- Keeps rain and dust out between the lid and the body of an outdoor robot's electronics box.
- The box is open over 271 x 250 mm. The lid lands metal on metal on its rim.
- A groove in the lid's underside follows the rim: outer edge 275.8 x 254.8 mm, 4.4 wide, 1 deep.
- Twelve M4 screws outside the groove, up to 97 mm apart, pull down a 6 mm aluminium lid.
- The lid is lifted for service, and the gasket must stay in it.
- -10 to 45 °C; five a year.

Screws 97 mm apart can't press a stiff seal evenly under a 6 mm lid. Solid rubber would keep the lid off its rim between them.

So the gasket is closed-cell EPDM sponge, which gives up its own volume and doesn't soak. It is 1.5 mm thick and closes to 1, a squeeze of one third. The band is 4 mm wide, with 0.2 mm of play to each side of the groove. Its outer 2.2 mm lie on the rim.

It is laser-cut in one piece, 275.4 x 254.4 mm outside, so no corner has a joint to leak. An adhesive back holds it in the lid.

CAD program (CadQuery, mm):

```python
"""Deck gasket."""

import cadquery as cq

HULL_FRONT = -74
BOX_REAR = 221
HULL_HALF = 147
SIDE_T = 22
WALL_T = 12
INSIDE_HALF = HULL_HALF - SIDE_T
SPONGE_T = 1.5
SPONGE_W = 4
BOX_INSIDE = (BOX_REAR - HULL_FRONT - 2 * WALL_T, 2 * INSIDE_HALF)
DECK_SEAL_LAP, DECK_SEAL_CORNER = 2.2, 2  # how far the deck's gasket lies on walls and ledges
WALL_X = (HULL_FRONT + WALL_T / 2, BOX_REAR - WALL_T / 2)


def deck_seal(thickness, play=0):
    """The deck's gasket or, with play, its groove."""
    plane = cq.Workplane("XY", origin=(sum(WALL_X) / 2, 0, 0))
    outer = (
        plane.rect(*[v + 2 * (DECK_SEAL_LAP + play) for v in BOX_INSIDE])
        .extrude(thickness)
        .edges("|Z")
        .fillet(DECK_SEAL_CORNER + play)
    )
    inner = (
        plane.rect(*[v + 2 * (DECK_SEAL_LAP - SPONGE_W - play) for v in BOX_INSIDE])
        .extrude(thickness)
        .edges("|Z")
        .fillet(DECK_SEAL_CORNER - play)
    )
    return outer.cut(inner)


result = deck_seal(SPONGE_T)
```
